We need the moving iron for a DC magnet with a 2.8 mm stroke. It pulls a contact slide against springs that rise to 8.7 N. The copper around it reaches 145 °C.

Measure forwards from its rear end at rest.

- Slide: it grips behind a lip from 1.5 to 2.8 mm. The gap in the lip is 3.6 mm wide, and the space behind it 5.6 mm.
- Guide bush: bore 10 mm, from 8 to 16.9 mm.
- Fixed core: a hollow that tapers from 10.06 mm across at 22.0 to 9.46 mm at 24.2. From there a socket tapers from 6.6 mm to 6.0 mm across, with its floor at 27.15.
- Brass guide pin: 2.95 mm across, pressed 4 mm into the front. Its collar, 5 mm across and 0.9 mm thick, lies on the front face and stops on the socket's floor.

The main pole faces must stay 0.1 mm or more apart. Yearly need: 300,000.

The collar fixes the front face: 27.15 - 2.8 - 0.9 = 23.45 mm from the rear end.

The front follows the core's hollow in two steps, each 2.2 mm long and slightly tapered. At rest the main shoulder has 2.95 mm to go to its pole face, yet it is only 0.75 mm short of the core's rim. The field crosses there, which helps the start of the stroke. When closed, the main faces keep 0.15 mm of air, so they can't stick.

Soft low-carbon steel is cold headed with its tail and nose, then annealed to restore its magnetic properties. Both ends are finished on a lathe. The body is ground to 9.86 mm and PTFE coated, to slide in the 10 mm bore; it fills the bush's whole length at both ends of the stroke.

At the rear, a 3 mm neck and a 5 mm head, 1.5 mm thick, hook into the slide with play to float.

The part in FreeCAD (millimetres):

```python
"""Plunger at rest. Z points forwards, and the rear end, the brief's datum, lies at Z = 16.3."""

import math
import FreeCAD as App
import Part
from FreeCAD import Vector

STROKE = 2.8
CARRIER_TOP = 16
PLUNGER_D = 9.86
POLE_Z = 40.5
STEP_D = 6.4
STEP_H = 2.2
STEP_TAPER = 0.3
AIR_GAP = 0.15
GUIDE_D = 2.95
GUIDE_GRIP = 4
NECK_D = 3
KNOB_D = 5
KNOB_H = 1.5
KNOB_PLAY = 0.3


def turned(profile):
    """A round piece from (radius, z) corners."""
    points = [Vector(r, 0, z) for r, z in profile]
    face = Part.Face(Part.makePolygon(points + points[:1]))
    return face.revolve(Vector(0, 0, 0), Vector(0, 0, 1), 360)


KNOB_Z, BODY_Z, STEP_Z = CARRIER_TOP + KNOB_PLAY, CARRIER_TOP + 3.4, POLE_Z - AIR_GAP - STROKE
NOSE_Z = STEP_Z + STEP_H
NOSE_FACE = [(STEP_D / 2 - STEP_TAPER, NOSE_Z), (STEP_D / 2, STEP_Z), (PLUNGER_D / 2 - STEP_TAPER, STEP_Z), (PLUNGER_D / 2, STEP_Z - STEP_H)]
GUIDE_HOLE = GUIDE_D - 0.05
HOLE_DEEP = GUIDE_GRIP + 0.3
POINT = GUIDE_HOLE / 2 / math.tan(math.radians(118 / 2))  # of the drill

tail = [(0, KNOB_Z), (KNOB_D / 2, KNOB_Z), (KNOB_D / 2, KNOB_Z + KNOB_H), (NECK_D / 2, KNOB_Z + KNOB_H), (NECK_D / 2, BODY_Z), (PLUNGER_D / 2 - 0.3, BODY_Z), (PLUNGER_D / 2, BODY_Z + 0.3)]

result = turned(tail + NOSE_FACE[::-1] + [(GUIDE_HOLE / 2, NOSE_Z), (GUIDE_HOLE / 2, NOSE_Z - HOLE_DEEP), (0, NOSE_Z - HOLE_DEEP - POINT)])
Part.show(result)
```
